Each link of a toggle clamp needs an element that stays firm at working load and gives when something too thick is clamped.

- It sits on an M5 screw, between a steel washer 15 mm across and a flat steel block 18 mm square.
- Assembly leaves 9.8 mm between washer and block.
- At that length it must already push back with more than the working load of 1.3 kN.
- Under overload it must give up to 3 mm more and recover.
- The link turns between two arms 32 mm apart.
- It works outdoors, with some oil.
- 10,500 a year.

A steel spring of this force would hardly fit in 9.8 mm, so I use a plain sleeve of hard TPU, 55 Shore D. It is cut from extruded tube, which needs no mould.

The outside is 18 mm, matching the block. The 5.5 mm bore clears the screw. Free length is 11.3 mm, so assembly squeezes it by 1.5 mm, or 13%.

At 1.3 kN the stress is 5.6 MPa over the sleeve's 231 mm² and 8.5 MPa directly under the smaller washer. A sleeve of 10.3 mm would be too short to hold the preload. With a modulus of about 150 MPa, usual for this hardness, its 0.5 mm of squeeze gives 7.3 MPa: 1.1 kN over the 153 mm² under the washer, and at most 1.7 kN over the whole sleeve. TPU that stays squeezed loses a third or more of its force in time, which would leave 0.7 to 1.1 kN against the 1.3 kN needed. With 1.5 mm of squeeze, the same sum under the washer gives 3 kN new and 2 kN after that loss, with room for TPU's softening at larger squeeze.

The preload depends on the grade and must be measured on the first batch, after a week under squeeze, as must recovery after the full 3 mm, which makes 4.5 mm or 40% in all.

The model, in CadQuery:

```python
"""Rubber plug."""

from math import cos, dist, radians, sin
import cadquery as cq

CLEAR = {5: 5.5, 6: 6.6, 8: 9}
PIVOT = (-414, 71)
ARM_TILT = 3
TRUNNION_AT = (214, -6)
LINK_PIN = (-204, 95)
LINK_BODY = 17
BLOCK = 18
LINK_SET, JAM_NUT, WASHER = 1.5, 2.5, (5.3, 15, 2)  # room to turn it in, ISO 4035 M5, DIN 7349 M5
PLUG_SEAT = LINK_BODY + LINK_SET + 2 * JAM_NUT + WASHER[2]
PRELOAD, TAKE_UP = 1.5, 3  # the 55 Shore D plug's squeeze under the screw's head, and how much too long the link is set
SQUEEZE = PRELOAD + TAKE_UP


def polar(r, angle, centre=(0, 0)):
    return centre[0] + r * cos(radians(angle)), centre[1] + r * sin(radians(angle))


def on_arm(along, up):
    return polar(up, 90 - ARM_TILT, polar(along, -ARM_TILT, PIVOT))


TRUNNION = on_arm(*TRUNNION_AT)
LINK_LENGTH = dist(LINK_PIN, TRUNNION)
RUBBER_LONG = round(LINK_LENGTH - PLUG_SEAT - BLOCK / 2 + SQUEEZE, 1)

inside = CLEAR[5]
outside = BLOCK
high = RUBBER_LONG

result = cq.Workplane("XY").circle(outside / 2).circle(inside / 2).extrude(high)
```
